Our distance sensor sends out infrared light and reads what comes back. If light crosses from emitter to receiver off the back of the window, the reading is spoilt. Design the part that prevents this.

The sensor stands on its board, 2.5 mm wide, 4.9 mm high and 1.56 mm thick. Its two lenses are 1.5 mm across and 3 mm apart, one above the other about its centre. The window's flat back lies 3.1 mm in front of the board. The same part must press the window forward against its ledges, as nothing else holds it, and make up for the tolerances between board and window. The top face of a light pipe lies 3.25 mm below the sensor's centre, and must stay free. It is placed by hand on the sensor before the board goes in, and mustn't drop off when the board is turned over. One per robot, 20,000 a year.

It has to block light, give way and push back, which black silicone does in one pressed piece.

The block is 5.3 × 5.9 mm, with a hole of 2 mm over each lens. The holes are 2.8 mm apart, a little closer than the lenses. That leaves 0.15 mm at each lens's outer edge, 0.35 mm at its inner edge and a wall of 0.8 mm between the two paths, right up to the window. The block's lower edge ends 0.3 mm above the light pipe.

Free, it is 3.6 mm high for a gap of 3.1 mm. The 0.5 mm of squeeze closes the light path, takes up tolerances and holds the window on its ledges. Underneath, a pocket as deep as the sensor is only 2.1 mm wide for a body of 2.5 mm, so it clings to the sensor when the board is turned over. The mould parts at the pocket's floor, away from the face that meets the window.

These sizes leave room for the squeeze, as silicone keeps its volume and swells sideways. A block 6.3 mm high has a wall of 0.7 mm below the sensor and ends 0.1 mm above the pipe. That wall goes from 3.6 to 3.1 mm high and thickens by 0.7 × 0.5 / 3.1 = 0.11 mm, which closes the gap. Holes of 1.8 mm, centred on the lenses, leave 0.15 mm round each lens and a wall of 1.2 mm between the paths. It goes from 2.04 to 1.54 mm high and thickens by 1.2 × 0.5 / 1.54 = 0.39 mm, or 0.2 mm a side, which laps 0.05 mm over each lens.

The larger holes grow toward each other and to the left and right, where they leave 0.24 mm beside each lens. Their outer edges lie just within the sensor's ends, with 0.55 mm of wall outside them. The wall of 0.8 mm between the paths thickens by 0.8 × 0.5 / 1.54 = 0.26 mm, or 0.13 mm a side, which leaves 0.35 - 0.13 = 0.22 mm to each lens. The walls to the left and right of the lenses are 1.65 mm and thicken by 1.65 × 0.5 / 3.1 = 0.27 mm, or 0.13 mm a side, which leaves 0.24 - 0.13 = 0.11 mm. The outer wall above and below thickens by 0.55 × 0.5 / 3.1 = 0.09 mm. Even if all of that goes one way, 0.3 - 0.09 = 0.21 mm stays free at the pipe, or 0.15 - 0.09 = 0.06 mm at the lens.

CAD program (OpenSCAD, mm):

```openscad
// Sensor gasket. A black wall between the distance sensor's emitter and receiver, up to the window.

$fn = 96;

PLAY = 0.15;
RUBBER_GRIP = 0.4;
SEAT_Y = -1.9;
PANEL_T = 1.2;
FRONT_FOAM_T = 1;
REAR_FOAM_T = 3;
FOAM_LEFT = 0.7;
PANEL_Y = SEAT_Y + FRONT_FOAM_T * FOAM_LEFT;
CARRIER_Y = PANEL_Y + PANEL_T + REAR_FOAM_T * FOAM_LEFT;
SENSOR_T = 1;
TOF = [2.5, 4.9, 1.56];
TOF_LENS_D = 1.5;
TOF_LENS_PITCH = 3;
WINDOW_Y = -2;
SEAL_WALL = 0.7;
END_WALL = 0.5;  // above and below the sensor; squeezed, it stays clear of the light pipe
HOLE_SHIFT = 0.1;  // each hole's radius grows and its centre moves inward by this, so that the wall between them swells clear of the lenses
SEAL_SQUEEZE = 0.5;
CORNER_R = 0.5;
eps = 0.01;

module rounded_rectangle(size, r) {
    offset(r = r) offset(delta = -r) square(size, center = true);
}

difference() {
    linear_extrude(height = CARRIER_Y - SENSOR_T - WINDOW_Y + SEAL_SQUEEZE)
        difference() {
            rounded_rectangle([TOF[0] + 4 * SEAL_WALL, TOF[1] + 2 * END_WALL], CORNER_R);
            for (side = [-1, 1])
                translate([0, side * (TOF_LENS_PITCH / 2 - HOLE_SHIFT)])
                    circle(r = TOF_LENS_D / 2 + PLAY + HOLE_SHIFT);
        }
    translate([-(TOF[0] - RUBBER_GRIP) / 2, -TOF[1] / 2, -eps])
        cube([TOF[0] - RUBBER_GRIP, TOF[1], TOF[2] + eps]);
}
```
